Low on each side of a pack cart, an arm reaches out and carries a marker post that shows forklift drivers how wide the cart is. Sooner or later a truck will touch it.

Datum is the outer face of the cart's end plate, which is 125 wide and spans 15 to 225 above the floor. The marker post's inner face is 428 out from it, and the post is 80 wide. A second short tube will be welded on top of the arm, cut to suit. The cart moves 50 rearward; at the end of that stroke, a column's foot plate is 80 behind the arm's centre line. Stay 10 clear of the floor.

Allow a knock of 1 kN from front or rear on the post, 615 above the floor and 478 out. We make 80 arms a year.

A knock high on the post twists the arm and bends it at the same time, so I choose a closed square tube: 80 x 80 x 5 in S235, sawn to 428.

The arm's middle is 60 above the floor, so the twist is 1 kN x 0.555 m. It gives 555,000 / (2 x 75² x 5) = 10 MPa of shear. Sideways bending at the end plate is 1 kN x 0.478 m, or 15 MPa. Even a much harder knock does no harm.

The 80 width matches the post, which allows a full weld round the joint, and leaves 40 to the column's foot at the end of the stroke. The underside is 20 above the floor.

Both ends are cut square and closed by the parts they are welded to.

The model, in CadQuery:

```python
"""Outrigger."""

import cadquery as cq

TINE_PITCH = 52
CART_RIB_XS = [TINE_PITCH * k for k in (-25, -12, -3, 7, 16, 25)]
CART_RIB_WIDTH = 100
CART_HALF = CART_RIB_XS[-1] + CART_RIB_WIDTH / 2
CART_END_OUTER = CART_HALF + 12
OUTRIGGER = (1790 - CART_END_OUTER, 80, 80)


def tube(length, w, h, wall):
    """A box tube along X, built about its middle."""
    bore = cq.Workplane("XY").box(length, w - 2 * wall, h - 2 * wall).edges("|X").fillet(wall)
    return cq.Workplane("XY").box(length, w, h).edges("|X").fillet(2 * wall).cut(bore)


result = tube(*OUTRIGGER, wall=5)
```
